Design the piece that holds up the front of a truck's plastic deck and locates the hood beside it.

- Datum: y backward from the truck's front, z from the floor. One piece sits each side, centred 290 mm from the truck's middle.
- Deck: ABS skin. Its underside is an arc of R1,545 about y 400, z −422, and its front edge is at y 337.
- Steel bulkhead below: front face at y 480, 20 mm thick, top at z 1,060. Tapped M6 in the front face at z 1,044.
- Hood: an 8 mm steel peg points backward at z 1,095 and ends at y 353. It must find its way in as the hood is pushed on.
- Loads: the hood's upper edge, and a person leaning on the deck.
- Deck and piece come off together for service.
- 600 a year.

Because this piece is bonded to an ABS skin, I make it of ABS too. It is cut from 20 mm sheet, so the whole side view is one outline.

The top follows the deck's arc with 0.1 mm left for adhesive, from y 340 to 540. A step in the underside sits on the bulkhead at z 1,060, so a person's weight goes straight down into steel. In a plain corner between step and leg, though, a 6 mm milling cutter leaves a radius of 3 mm, which would ride on the bulkhead's edge and hold the step up to 3 mm off the steel. So a 6 mm relief hole runs through the sheet, centred on that corner, and the outline is milled with a cutter no thicker than that. The step still bears on 17 of the bulkhead's 20 mm. A leg 20 mm thick hangs in front of the bulkhead for the M6 screw. Its hole is 9.5 mm, for a steel sleeve that takes the clamping force, since plastic would creep under the head.

The peg's hole is 8.5 mm, which gives 0.5 mm of play, and is countersunk to 15 mm as a lead-in. The front face stands 3 mm behind the deck's edge, out of sight. The peg enters by 13 mm.

CAD program (FreeCAD, mm):

```python
"""Deck rib. Stands on the bulkhead, and takes the hood's peg."""

import math

import FreeCAD as App
import Part
from FreeCAD import Vector

PLATE = 20
BULKHEAD_Y, BULKHEAD_Z = 480, (230, 1060)
SKIN = 5
CROWN_Y = 400
CROWN_Z = 1128
CROWN_R = 1550
SEAM_Y = (333, 337)
DECK_Z = 1030
RIB_SCREW_Z = 1044
PEG_Z = 1095
RIGHT = Vector(1, 0, 0)
BEHIND = Vector(0, 1, 0)
SLEEVE = {6: 9.5, 8: 11.5}


def under_crown(y, inset):
    """The point at y on the crown's arc, inset from its skin."""
    return Vector(0, y, CROWN_Z - CROWN_R + math.sqrt((CROWN_R - inset) ** 2 - (y - CROWN_Y) ** 2))


front, leg = SEAM_Y[1] + 3, BULKHEAD_Y - PLATE
back = BULKHEAD_Y + 60
bottom = PEG_Z - 15
fillet = 10
bend = fillet * (1 - math.sqrt(0.5))

top_front, top_middle, top_back = (under_crown(y, SKIN + 0.1) for y in (front, CROWN_Y, back))
corner = Part.Arc(Vector(0, leg - fillet, bottom), Vector(0, leg - bend, bottom - bend), Vector(0, leg, bottom - fillet))
crown = Part.Arc(top_back, top_middle, top_front)
lower = Part.makePolygon([
    Vector(0, leg, bottom - fillet),
    Vector(0, leg, DECK_Z),
    Vector(0, BULKHEAD_Y, DECK_Z),
    Vector(0, BULKHEAD_Y, BULKHEAD_Z[1]),
    Vector(0, back, BULKHEAD_Z[1]),
    top_back,
])
nose = Part.makePolygon([top_front, Vector(0, front, bottom), Vector(0, leg - fillet, bottom)])
outline = Part.Wire([corner.toShape()] + lower.Edges + [crown.toShape()] + nose.Edges)
rib = Part.Face(outline).extrude(RIGHT * PLATE)

rib = rib.cut(Part.makeCylinder(SLEEVE[6] / 2, PLATE, Vector(PLATE / 2, leg, RIB_SCREW_Z), BEHIND))
rib = rib.cut(Part.makeCylinder(3, PLATE, Vector(0, BULKHEAD_Y, BULKHEAD_Z[1]), RIGHT))  # keeps the cutter's radius off the bulkhead's edge

peg = Vector(PLATE / 2, front, PEG_Z)
rib = rib.cut(Part.makeCylinder(4.25, 24, peg, BEHIND))
rib = rib.cut(Part.makeCone(7.5, 4.25, 7.5 - 4.25, peg, BEHIND))

result = rib.removeSplitter()
Part.show(result)
```
